Three of these stand between the plug-in units of a 1U rack shelf, so 9,000 are needed a year. Measure x from the left limit of the unit on its right, y from the shelf's front edge.

- Floor and roof are 39.28 mm apart. Flush M3 screws come through both at y 22 and 121, 5 mm left of the datum.
- The unit on the left may come no nearer than 9.5 mm to the datum, and must be guided there along its way in.
- The unit on the right, 1.4 kg, has a sprung latch that hooks behind an edge at y 10.4.
- A blank panel for an empty bay needs one M3 thread at the front, at mid-height.
- The rear panel's rear face is at y 249.6. The part must steady that panel before the roof is on.
- Behind the units, from y 184, air must pass freely from side to side.

At 9,000 a year a progressive die pays, and it can form every feature from one strip of 0.91 mm galvanised steel.

The section is a channel 9.5 mm wide and 39.28 mm high. Its web guides the right-hand unit, and its flanges take the floor and roof screws in drawn collars. Collar and sheet give 1.91 mm of M3 thread, nearly four turns. The front face is 35 mm high, with the blank panel's collar in its middle and two short slits in its edge.

A window of 130 x 30 mm in the web does two jobs. Its front edge, at y 10.4, holds the latch. Metal from it is folded into a fin that reaches the 9.5 mm line and guides the left-hand unit; the fin widens over its first 21 mm, so nothing catches.

The flanges end at y 147. From there only a tail 10 mm high runs on through the rear panel, which leaves the air its way. A 4 mm pilot hole in the tail locates the strip in the die.

CAD program (CadQuery, mm):

```python
"""Divider. Its face is on y = 0, SETBACK behind the shelf's front edge.

x runs to the left from the brief's datum, and z down from mid-height.
"""

import cadquery as cq

HEIGHT = 41.7
T = 1.21
SETBACK = 2 * T  # the roof and the divider's face begin this far behind the shelf's front edge
INSIDE_H = HEIGHT - 2 * T
DIVIDER_W, DIVIDER_T, DIVIDER_HOLE = 9.5, 0.91, 5
FACE_H, FACE_R, SLIT_PITCH, SLIT_W, SLIT_L, WEB_FRONT = 35, 1, 14.5, 1.5, 3, 3.5
FLANGE_END, TAIL_L, TAIL_H, PILOT_D = 145, 12, 10, 4  # a tail runs on into the rear panel and holds up the open box
WINDOW_Y, WINDOW_L, WINDOW_H, WINDOW_R = 73, 130, 30, 0.7  # the module's latch hooks behind the window's front edge
FIN_ROOT, FIN_LEAD = 3, 21  # a fin folded out of the window guides the next bay's module
RELIEF_W = 1.5
FIN_L, FIN_Z = WINDOW_L - 2 * RELIEF_W, WINDOW_H / 2 - FIN_ROOT
M3 = 3
COLLAR_H = 1
ROW_Y = (22, 121)
PANEL_Y = 249.6
PORT_PLAY = 0.5
DIVIDER_L = PANEL_Y + PORT_PLAY - SETBACK


def facing_rear(x, y, z):
    return cq.Plane(origin=(x, y, z), xDir=(-1, 0, 0), normal=(0, 1, 0))


def channel(plane, width, legs, t):
    """U section by its outside sizes: the back on y = 0, the legs toward +y."""
    w = width / 2
    return (
        cq.Workplane(plane)
        .moveTo(w, legs)
        .lineTo(w, 2 * t)
        .tangentArcPoint((-2 * t, -2 * t))
        .lineTo(2 * t - w, 0)
        .tangentArcPoint((-2 * t, 2 * t))
        .lineTo(-w, legs)
        .lineTo(t - w, legs)
        .lineTo(t - w, 2 * t)
        .tangentArcPoint((t, -t))
        .lineTo(w - 2 * t, t)
        .tangentArcPoint((t, t))
        .lineTo(w - t, legs)
        .close()
    )


def angle(plane, along_x, along_y, t):
    """L section by its outside sizes, its heel at the origin."""
    return (
        cq.Workplane(plane)
        .moveTo(along_x, 0)
        .lineTo(2 * t, 0)
        .tangentArcPoint((-2 * t, 2 * t))
        .lineTo(0, along_y)
        .lineTo(t, along_y)
        .lineTo(t, 2 * t)
        .tangentArcPoint((t, -t))
        .lineTo(along_x, t)
        .close()
    )


def collars(body, places, t):
    """Drawn collars, tapped M3, standing on the sheet at the places. With about four turns of thread they take 0.5 Nm."""
    for place in places:
        body = body.union(cq.Workplane(place).circle((M3 + t) / 2).extrude(COLLAR_H))
        body = body.cut(cq.Workplane(place).workplane(offset=-t).circle(M3 / 2).extrude(COLLAR_H + t))
    return body


t = DIVIDER_T

face = (
    angle(cq.Plane.XY(), DIVIDER_W, WEB_FRONT, t)
    .extrude(FACE_H / 2, both=True)
    .edges("|Y")
    .edges(">X")
    .fillet(FACE_R)
)
slits = (
    cq.Workplane("XZ")
    .center(DIVIDER_W, 0)
    .rarray(1, SLIT_PITCH, 1, 2)
    .rect(2 * SLIT_L, SLIT_W)
    .extrude(-t)
)
web = channel(
    cq.Plane(origin=(0, WEB_FRONT, 0), xDir=(0, 0, 1), normal=(0, 1, 0)), INSIDE_H, DIVIDER_W, t
).extrude(FLANGE_END - WEB_FRONT)
tail = cq.Workplane(origin=(0, FLANGE_END, 0)).box(
    t, DIVIDER_L - FLANGE_END, TAIL_H, centered=(False, False, True)
)
window = (
    cq.Workplane("YZ")
    .center(WINDOW_Y, 0)
    .rect(WINDOW_L, WINDOW_H)
    .extrude(t)
    .edges("|X")
    .fillet(WINDOW_R)
)
pilot = cq.Workplane("YZ").center(DIVIDER_L - TAIL_L / 2, 0).circle(PILOT_D / 2).extrude(t)

fin = angle(
    cq.Plane(origin=(0, WINDOW_Y, -FIN_Z), xDir=(1, 0, 0), normal=(0, 1, 0)), DIVIDER_W, FIN_ROOT, t
).extrude(FIN_L / 2, both=True)
lead = (  # its lead-in starts at the bend
    cq.Workplane("XY", origin=(0, WINDOW_Y - FIN_L / 2, -FIN_Z))
    .polyline([(2 * t, 0), (DIVIDER_W, 0), (DIVIDER_W, FIN_LEAD)])
    .close()
    .extrude(-t)
)

flanges = [
    cq.Plane(
        origin=(DIVIDER_HOLE, y - SETBACK, side * (INSIDE_H / 2 - t)),
        xDir=(1, 0, 0),
        normal=(0, 0, -side),
    )
    for y in ROW_Y
    for side in (-1, 1)
]

body = face.cut(slits).union(web).union(tail).cut(window).cut(pilot).union(fin.cut(lead))
result = collars(body, flanges + [facing_rear(DIVIDER_HOLE, t, 0)], t)
```
